Design the negative supply contact of a four-cell battery bay. The builder solders a lead to it above the deck; below, it carries the spring for one AA cell.

Heights are from the cell's axis. The contact is pushed down through the deck, whose top is at +10.6 mm, into an ABS seat, and rests on a stop at -4.4 mm. The seat is 11.55 mm wide and 1.5 mm deep at +5.6, 11.4 by 1.07 at -1.4, and 11.3 by 1.02 at the stop. Its front is open for the spring, between two lips that each cover about 1.7 mm of the contact's width. The opening at the deck's top is 12.7 x 2.3 mm, with a further way for the spring.

The spring is of 0.5 mm wire, with a base coil 7.7 mm across and live coils 6.1 mm at most, centred on the axis. It presses with up to 7 N, and a cell going in can lift the contact as hard. Current reaches 3.2 A. Quantity: 20,000 a year.

The lift of 7 N settles the shape. Barbs bent out of thin strip can fold under load, so the lock is in the plane of the sheet: two saw teeth on each edge, cut with the blank. They slide down on 2.2 mm ramps, and their square backs then bear against the ABS.

The lower teeth stand 0.3 mm off the edge. The upper ones stand 0.45 mm, to bite beyond the track that the lower ones have cut. With rounded tips they bear on about 0.32 mm², some 14 N at 45 MPa, to be tested on real mouldings.

The plate is 11.4 mm wide, stamped from 0.4 mm DC01 steel and nickel plated. Two soft lanced barbs keep it back against the wall. Four tabs fold over the spring's base coil, outside the live coils. At the top a tag, 3.6 mm wide with a 1.6 mm hole, stands 3.9 mm above the deck for soldering.

The model, in CadQuery:

```python
"""Minus terminal."""

from math import cos, radians, sin, tan
import cadquery as cq

CELL_Z = 13.9
WINDOW_Z = 9.5
STRIP, CONTACT_LOW, CORNER_R = 0.4, CELL_Z - WINDOW_Z, 0.6
TERMINAL_W, TERMINAL_TOP, TAG_W, TAG_TOP, TAG_HOLE = 11.4, 8.6, 3.6, 14.5, 1.6
EDGE_TEETH, EDGE_RAMP, EDGE_TOOTH_R = ((0.9, 0.3), (4.1, 0.45)), 2.2, 0.1  # place and height on a terminal's edges; the later tooth bites deeper
CLINCH_W, CLINCH_L, CLINCH_AT, CLINCH_H, CLINCH_ANGLES = 1.2, 1.7, 3.25, 0.87, (45, 135, 225, 315)
SPUR_W = 1.1
SPUR_L = 2.1
SPUR_IN = 1.05
TERMINAL_SPUR_Y = -2.7
SPUR_RISE = 25  # degrees: as stamped, a barb stands 0.2 higher than the seat is deep


def terminal_outline():
    """Saw teeth in the plane of the strip go down the seat on their ramps, and their square backs lock the terminal in."""
    edge = TERMINAL_W / 2
    right = [(edge, -CONTACT_LOW, CORNER_R)]
    for y, height in EDGE_TEETH:
        right += [(edge, y - EDGE_RAMP, CORNER_R), (edge + height, y, EDGE_TOOTH_R), (edge, y, EDGE_TOOTH_R)]
    right += [(edge, TERMINAL_TOP, CORNER_R), (TAG_W / 2, TERMINAL_TOP, CORNER_R), (TAG_W / 2, TAG_TOP, 1.6)]
    return right + [(-x, y, r) for x, y, r in reversed(right)]


def spurs(width, y, way):
    """Two barbs as (x, y, angle), sloped for a plate that is pushed up (1) or down (-1)."""
    return [(side * (width / 2 - SPUR_IN), y, 90 + 90 * way) for side in (-1, 1)]


def clinches(x):
    """The four tabs that cage a spring's base coil, as (x, y, angle); a tube that passes over the live coils folds them."""
    return [(x + CLINCH_AT * cos(radians(a)), CLINCH_AT * sin(radians(a)), a + 90) for a in CLINCH_ANGLES]


TAG_HOLES = [(0, TAG_TOP - TAG_W / 2)]


def spur_tab():
    """A straight barb raised from its slot, rooted at -y."""
    slope = radians(SPUR_RISE)
    root = -SPUR_L / 2
    bend = root - STRIP * tan(slope / 2)
    dy, dz = sin(slope), cos(slope)
    tip_y, tip_z = root + SPUR_L * dz, STRIP / 2 + SPUR_L * dy
    inner, outer = STRIP / 2, 1.5 * STRIP
    return (
        cq.Workplane("YZ")
        .moveTo(root - STRIP, 0)
        .lineTo(bend, 0)
        .tangentArcPoint((bend + outer * dy, outer - outer * dz), relative=False)
        .lineTo(tip_y + STRIP / 2 * dy, tip_z - STRIP / 2 * dz)
        .lineTo(tip_y - STRIP / 2 * dy, tip_z + STRIP / 2 * dz)
        .lineTo(bend + inner * dy, outer - inner * dz)
        .tangentArcPoint((bend, STRIP), relative=False)
        .lineTo(root - STRIP, STRIP)
        .close()
        .extrude(SPUR_W / 2, both=True)
    )


def clinch_tab():
    """A tab folded over the spring's base coil, rooted at -y."""
    root = -CLINCH_L / 2
    tip = CLINCH_L / 2 - CLINCH_H
    half = STRIP / 2
    return (
        cq.Workplane("YZ")
        .moveTo(root - 2 * STRIP, 0)
        .lineTo(root - STRIP, 0)
        .tangentArcPoint((root + half, 1.5 * STRIP), relative=False)
        .lineTo(root + half, CLINCH_H - half)
        .tangentArcPoint((root + STRIP, CLINCH_H), relative=False)
        .lineTo(tip, CLINCH_H)
        .lineTo(tip, CLINCH_H + STRIP)
        .lineTo(root + STRIP, CLINCH_H + STRIP)
        .tangentArcPoint((root - half, CLINCH_H - half), relative=False)
        .lineTo(root - half, 1.5 * STRIP)
        .tangentArcPoint((root - STRIP, STRIP), relative=False)
        .lineTo(root - 2 * STRIP, STRIP)
        .close()
        .extrude(CLINCH_W / 2, both=True)
    )


def contact(corners, barbs, tabs, holes):
    """A stamped contact, its back on z = 0."""
    points = [(x, y) for x, y, r in corners]
    blank = cq.Sketch().polygon(points + points[:1])
    for x, y, r in corners:
        blank = blank.reset().vertices(cq.selectors.NearestToPointSelector((x, y, 0))).fillet(r)
    blank = blank.reset().push(holes).circle(TAG_HOLE / 2, mode="s").reset()
    plate = cq.Workplane("XY").placeSketch(blank).extrude(STRIP)
    for places, tab, width, length in ((barbs, spur_tab(), SPUR_W, SPUR_L), (tabs, clinch_tab(), CLINCH_W, CLINCH_L)):
        slot = cq.Workplane("XY").box(width, length, 2 * STRIP)
        for x, y, angle in places:
            plate = plate.cut(slot.rotate((0, 0, 0), (0, 0, 1), angle).translate((x, y, 0)))
            plate = plate.union(tab.rotate((0, 0, 0), (0, 0, 1), angle).translate((x, y, 0)))
    return plate


result = contact(terminal_outline(), spurs(TERMINAL_W, TERMINAL_SPUR_Y, -1), clinches(0), TAG_HOLES)
```
